In each wing of an unmanned aircraft the main spar, a carbon tube 30 mm outside and 27 mm inside, stops partway out, and a thinner carbon tube, 16 mm outside and 12 mm inside, carries on to the tip. A connecting piece must centre the thin tube in the thick one over a lap of 118 mm, fix how far each goes in, and pass on a bending moment of about 80 N m at 3 g; the foam round the spar leaves no room outside its 30 mm diameter. The joint is never taken apart, and two in each aircraft make 120 a year.

The moment goes across as a pair of side forces, so only the two ends of the lap need to touch the outer tube. With about 100 mm between them, each end carries 80 N m / 0.1 m = 800 N. On the thin tube that is 800 / (16 × 20) = 2.5 MPa, which sintered PA12 bears easily.

So the bush has a land about 20 mm long at each end, 26.7 mm across, and a waist between them with a 2 mm wall. Cones lead from one to the other. The waist saves some 18 g against a full cylinder. Bore and lands have 0.3 mm of play across, which the glue fills.

A flange, 2 mm thick and 29.6 mm across, stops on the main spar's end and stays within its outside. At the inner end, a 2 mm floor with a 12 mm hole stops the thin tube.

The part in build123d (millimetres):

```python
"""Spar bush. Its flange stops on the main spar's end, and its floor stops the tip spar."""

from build123d import *

PLAY = 0.3  # across a sintered or laser-cut seat; one that is bonded fills with glue
SPAR = (30, 27)
TIP_SPAR = (16, 12)
BUSH_L = 120
BUSH_FLANGE = 2
ADD = Mode.ADD


def turned(profile, mode=ADD):
    """A body of revolution about z from points (radius, z)."""
    revolve(Face(Wire.make_polygon([(r, 0, z) for r, z in profile])), Axis.Z, mode=mode)


out, bore, land, neck = (SPAR[1] - PLAY) / 2, (TIP_SPAR[0] + PLAY) / 2, 20, BUSH_L - BUSH_FLANGE
with BuildPart() as bush:
    turned([(bore, 0), (TIP_SPAR[1] / 2, 0), (TIP_SPAR[1] / 2, -2), (out - 0.6, -2), (out, -1.4), (out, land), (bore + 2, land + 4), (bore + 2, BUSH_L - land - 4), (out, BUSH_L - land), (out, neck),
            (SPAR[0] / 2 - 0.2, neck), (SPAR[0] / 2 - 0.2, BUSH_L), (bore + 0.6, BUSH_L), (bore, BUSH_L - 0.6)])

result = bush.part
```
